- Joins a toy car's wheel to its last gear. 80,000 a year, four in each car.
- Datum: z outward from the car's centre plane.
- Two plastic bearings of 4.2 mm bore: z 34.5 to 39.6, and z 52.6 to 59. The inner one is open at its end, so the shaft can be backed while the wheel is pressed on.
- The gear's hub, with a 3.96 mm grip 6 mm long, must stop at z 51.2. The housing's thrust face is at z 52.6.
- The wheel's hub grips from z 69 to 75 with a 3.96 mm bore. An M2 x 6 screw holds it through a 2 mm floor.
- Load at the foot of the 76 mm wheel, z 76.5: 10 N up and 8 N sideways. Torque: up to 0.36 N m.
- Indoor air, greased.

Bending is worst at the edge of the outer bearing: on a 4 mm shaft, (10 N x 17.5 mm + 8 N x 38 mm) / 6.28 mm³ = 76 MPa. The stall torque adds about 29 MPa of shear. Soft cold-heading steel carries both easily, and 80,000 a year justifies heading from wire instead of turning.

The 6.5 mm collar does two jobs. Its inner face stops the gear at z 51.2, and its outer face, at z 52.4, runs against the housing with 0.2 mm of play. At 1.2 mm thick it is a small upset.

The shaft is 40.5 mm long. It ends flush with the open inner bearing, where an anvil can reach it. Both grips are knurled, so that torque does not rest on a plastic press fit alone: a plain 4 mm shaft would press only 0.02 mm a side into the 3.96 mm bores. The straight knurls run from z 45.2 to 50.7 and from z 69 to 74.5, 4.1 mm across the crests: they bite 0.07 mm a side into the bores, and the outer one still passes through the 4.2 mm bearing. Each stops 0.5 mm short, one to keep the rolling die off the collar, the other to leave the end its chamfer. The 24 ridges stand 0.05 mm proud of the shaft and take 0.36 N m, or 180 N at 2 mm radius, at 180 N / (24 x 0.05 mm x 5.5 mm) = 27 MPa; the wheel's ABS hub, the softer of the two, yields at about 40 MPa. The outer end is tapped M2 for 5.5 mm, which takes the 4 mm of screw that passes the hub's floor. Both ends have a 0.3 mm chamfer to enter the bores, and zinc keeps off rust.

CAD program (build123d, mm):

```python
"""Wheel shaft."""

import functools
import math
from build123d import *

BORE_DRAFT = 0.6
GEAR_HUB_W1 = 52.4
COLLAR_D, COLLAR_W = 6.5, GEAR_HUB_W1 - 1.2  # the wheel gear is pressed up to the shaft's collar
SHAFT_D, SHAFT_W0, SHAFT_W1, SHAFT_THREAD, SHAFT_DRILLED = 4, 34.5, 75, 5.5, 7
KNURL, KNURL_SHORT, KNURL_D, KNURL_ROOT, RIDGES = 6, 0.5, 4.1, 3.6, 24  # the crests bite the 3.96 bores and pass the 4.2 bearing; the roots lie inside the shaft
BASE = (Align.CENTER, Align.CENTER, Align.MIN)


def post(d, z0, z1, mode=Mode.ADD, draft=BORE_DRAFT):
    """A round boss or cored hole, d across at z0, that narrows toward z1."""
    end = d / 2 - abs(z1 - z0) * math.tan(math.radians(draft))
    radii = (d / 2, end) if z1 > z0 else (end, d / 2)
    with Locations((0, 0, min(z0, z1))):
        if draft:
            Cone(*radii, abs(z1 - z0), align=BASE, mode=mode)
        else:
            Cylinder(d / 2, abs(z1 - z0), align=BASE, mode=mode)


def disc(d, z0, z1, mode=Mode.ADD):
    post(d, z0, z1, mode, draft=0)


def knurl(z0, z1):
    """Straight ridges that stand proud of the shaft."""
    radii, step = (KNURL_ROOT / 2, KNURL_D / 2), math.pi / RIDGES
    with BuildSketch(Plane.XY.offset(z0)) as ridges:
        Polygon(*[(radii[k % 2] * math.cos(k * step), radii[k % 2] * math.sin(k * step)) for k in range(2 * RIDGES)], align=None)
    extrude(ridges.sketch, amount=z1 - z0)


@functools.cache
def make_wheel_shaft():
    """Knurled under the wheel gear and the hub, tapped M2 for the hub's screw. The collar is its thrust face against the housing."""
    with BuildPart() as p:
        disc(SHAFT_D, SHAFT_W0, SHAFT_W1)
        chamfer(p.edges().filter_by(GeomType.CIRCLE), 0.3)
        disc(COLLAR_D, COLLAR_W, GEAR_HUB_W1)
        for end in COLLAR_W, SHAFT_W1:  # clear of the collar and of the end's chamfer
            knurl(end - KNURL, end - KNURL_SHORT)
        disc(1.6, SHAFT_W1 - SHAFT_DRILLED, SHAFT_W1, Mode.SUBTRACT)
        disc(2, SHAFT_W1 - SHAFT_THREAD, SHAFT_W1, Mode.SUBTRACT)
    return p.part


result = make_wheel_shaft()
```
